- Job: carry the pressure load inside the rubber diaphragm of a 3 inch water valve, so that the rubber only has to seal.
- The rubber is 3 mm thick. Its underside is flat to 60.8 mm radius, then rises at 30° to a flat rim that starts at 92 mm radius, 18 mm higher.
- The rim is clamped between flanges of 115 mm radius, with 22 mm radius lobes round four M16 bolts on a 168 mm square.
- A steel plate of 116 mm diameter is bonded 0.5 mm deep into the middle of the rubber's back.
- Load: 12.1 bar. The sloping web spans about 34 mm unsupported, with an estimated pull of 33 N/mm.
- Motion: the middle travels 33 mm and the web turns over.
- Always wet, 4 to 50 °C.
- 600 a year.

The web must be strong in tension yet bend easily, which points to fabric. I use woven nylon 0.5 mm thick and ask for at least 100 N/mm, three times the estimated pull.

The ply is preformed to the diaphragm's own dish, so it lies in the middle of the rubber with 1.25 mm on each side. A flat cloth would wrinkle or drift to one face in the mould. In the middle, 0.75 mm of rubber still separates it from the bonded plate.

It runs right out to the flange's edge, lobes included, with 17.5 mm holes for the M16 bolts. The clamp therefore grips fabric as well as rubber, and the web cannot pull out of the rim.

An 18 mm hole in the centre lets the two rubber skins join through the cloth. It costs no strength where it matters, because the steel plate covers it.

CAD program (CadQuery, mm):

```python
"""Diaphragm ply."""

from math import acos, cos, hypot, radians, sin, tan
import cadquery as cq

FLANGE_R = 115
BOLT_PITCH = 168
LOBE_R = 22
DISH_R = 92
DISH_DEEP = 18
DISH_SLOPE = 30
FLOOR_R = DISH_R - DISH_DEEP / tan(radians(DISH_SLOPE))
RUBBER_T = 3
PLY_T = 0.5
PLY_BORE = 18
BOLT_HOLE = 17.5


def corners(pitch):
    return [(x * pitch / 2, y * pitch / 2) for x, y in ((1, 1), (-1, 1), (-1, -1), (1, -1))]


def cushion(r, pitch, lobe):
    """A round flange with a lobe at each of four bolts."""
    lean = acos((r - lobe) / hypot(pitch / 2, pitch / 2))

    def around(radius, angle, centre=(0, 0)):
        return centre[0] + radius * cos(angle), centre[1] + radius * sin(angle)

    outline = cq.Workplane("XY", origin=(0, 0, -2 * DISH_DEEP)).moveTo(*around(r, radians(45) - lean))
    for i, corner in enumerate(corners(pitch)):
        turn = radians(45 + 90 * i)
        outline = (
            outline
            .lineTo(*around(lobe, turn - lean, corner))
            .threePointArc(around(lobe, turn, corner), around(lobe, turn + lean, corner))
            .lineTo(*around(r, turn + lean))
            .threePointArc(around(r, turn + radians(45)), around(r, turn + radians(90) - lean))
        )
    return outline.close()


def level(height):
    """The dish's (radius, z) line from the bore outwards, at a height over the diaphragm's underside."""
    shift = height * tan(radians(DISH_SLOPE / 2))
    return [
        (PLY_BORE / 2, height - DISH_DEEP),
        (FLOOR_R - shift, height - DISH_DEEP),
        (DISH_R - shift, height),
        (2 * FLANGE_R, height),
    ]


VALVE_BOLTS = corners(BOLT_PITCH)

# Woven nylon in the middle of a diaphragm, which carries the pressure; the two rubber skins join through its centre.
ply = (
    cq.Workplane("XZ")
    .polyline(level((RUBBER_T - PLY_T) / 2) + level((RUBBER_T + PLY_T) / 2)[::-1])
    .close()
    .revolve(360, (0, 0), (0, 1))
)

valve_rim = (
    cushion(FLANGE_R, BOLT_PITCH, LOBE_R)
    .pushPoints(VALVE_BOLTS)
    .circle(BOLT_HOLE / 2)
    .extrude(3 * DISH_DEEP)
)

result = ply.intersect(valve_rim)
```
